The earth line of a plasma chamber changes from a rigid tube to a flexible rope. This part is the permanent link between them.

- Datum: the tube's square-cut end. The tube is 6061-T4 aluminium, 4.0 mm outside and 2.4 inside.
- The rope is bare stranded aluminium, 4.8 mm across, and leaves in line with the tube.
- A lift head stands beside the link, 5 mm from its axis.
- Current: about 5 A at 13.56 MHz. No contact may rely on a screw or spring.
- Vacuum and spent fluorine gas; no flux or braze.
- Quantity: 300 a year.

A rigid tube can be welded; fine strands are better crimped. The ferrule does one at each end, in 6061-T4, which matches the tube and is soft enough to press without cracking.

A stem, 2.3 mm across and 3 long, centres it in the tube. The barrel, 6 mm across once crimped, stands at least 1 mm proud of the tube all round, a ledge for the laser-weld bead.

The barrel is drilled 5 mm to take the 4.8 mm rope and crimped down to 4.1, which packs the strands to about 73% of their free area. The crimp is 5 mm deep with a small lead-in, and 1.5 mm of solid metal separates it from the weld. At 13.56 MHz the current keeps to a skin about 0.03 mm deep, so girth counts and not section: the crimped barrel measures 18.8 mm round the outside against the tube's 12.6. At 3 mm radius it clears the lift head by 2 mm. It is turned from bar in one piece.

The part in CadQuery (millimetres):

```python
"""Ferrule. Welded on the tube and crimped on the rope. Origin: the tube's end."""

import cadquery as cq

FERRULE_D, FERRULE_L = 6, 6.5
STEM_D, STEM_L = 2.3, 3  # of the ferrule, in the tube
CRIMP_D = 4.1
CRIMP_L = 5
CRIMP_LEAD = 0.3
outside = FERRULE_D
bore = CRIMP_D

ferrule = (
    cq.Workplane("XY")
    .circle(outside / 2)
    .extrude(FERRULE_L)
    .faces("<Z")
    .workplane()
    .circle(STEM_D / 2)
    .extrude(STEM_L)
    .faces(">Z")
    .workplane()
    .cskHole(bore, bore + 2 * CRIMP_LEAD, 90, depth=CRIMP_L)
)

result = ferrule
```
